The drive wheel of a pallet truck needs a rim between its gearbox and its tread. It carries up to 7.3 kN and passes 400 N·m at peak. Worn wheels are changed at the customer's, from the outer side.

Positions are from the wheel's mid-plane. The tread is polyurethane, cast onto the rim by a wheel maker: 170 inside, 210 outside, 70 wide. The gearbox's output flange, 90 across, faces outward at 20 on the outer side. It has a 49.96 pilot that stands 10 proud, and six M10 threads, 15 deep, on a 72 circle. Inward of the flange a gearbox nose, 92 across, begins at 4 on the outer side. The gearbox case starts 40 on the inner side.

We make 150 a year and can't pay for a casting pattern.

Without a pattern, the rim is turned from a solid S355 billet. Tread seat and pilot bore are finished in one chucking, so the tread runs true to the gearbox.

The gearbox nose reaches into the wheel, so the web can't sit in the middle. It lies on the flange, 20 to 32 outward, and leaves the inner side open with a 150 bore around the 92 nose. The shell outside that bore is 10 thick, with an R3 fillet where it meets the web.

The web is 12 thick, which covers the 10 mm pilot and leaves M10 × 25 screws 13 of thread. At peak torque each of the six passes 400 / 0.036 / 6 = 1.85 kN, carried by friction under the clamped web.

The seat for the tread is left bare for its bond; the rest is zinc-plated.

CAD program (OpenSCAD, mm):

```openscad
// Wheel rim. z = 0 is its outer face, 35 outward of the wheel's mid-plane; z runs inward, toward the gearbox.

$fn = 96;

WHEEL_W = 70;
RIM_D = 170;
RIM_BORE = 150;
RIM_WEB = [3, 15];
RIM_PILOT = 50;
RIM_PCD = 72;
RIM_HOLES = 6;
CLEAR_M10 = 11;

seat = RIM_D / 2 - 0.02;  // left bare for the tread's bond
chamfer = 1;
fillet = 3;
eps = 0.1;

// Half section (radius, z) of the rim.
module profile() {
    polygon(concat(
        [
            [RIM_PILOT / 2, RIM_WEB[0]],
            [RIM_BORE / 2, RIM_WEB[0]],
            [RIM_BORE / 2, 0],
            [seat - chamfer, 0],
            [seat, chamfer],
            [seat, WHEEL_W - chamfer],
            [seat - chamfer, WHEEL_W],
            [RIM_BORE / 2 + chamfer, WHEEL_W],
            [RIM_BORE / 2, WHEEL_W - chamfer]
        ],
        [for (k = [0 : 24]) let (a = -90 * k / 24)
            [RIM_BORE / 2 - fillet + fillet * cos(a), RIM_WEB[1] + fillet + fillet * sin(a)]],
        [
            [RIM_PILOT / 2 + chamfer, RIM_WEB[1]],
            [RIM_PILOT / 2, RIM_WEB[1] - chamfer]
        ]
    ));
}

// Holes of diameter d through the web, evenly spaced on a pitch circle.
module ring_of_holes(d, pcd, count) {
    for (k = [0 : count - 1])
        rotate([0, 0, 360 * k / count])
            translate([pcd / 2, 0, RIM_WEB[0] - eps])
                cylinder(d = d, h = RIM_WEB[1] - RIM_WEB[0] + 2 * eps);
}

difference() {
    rotate_extrude($fn = 360) profile();
    ring_of_holes(CLEAR_M10, RIM_PCD, RIM_HOLES);
}
```
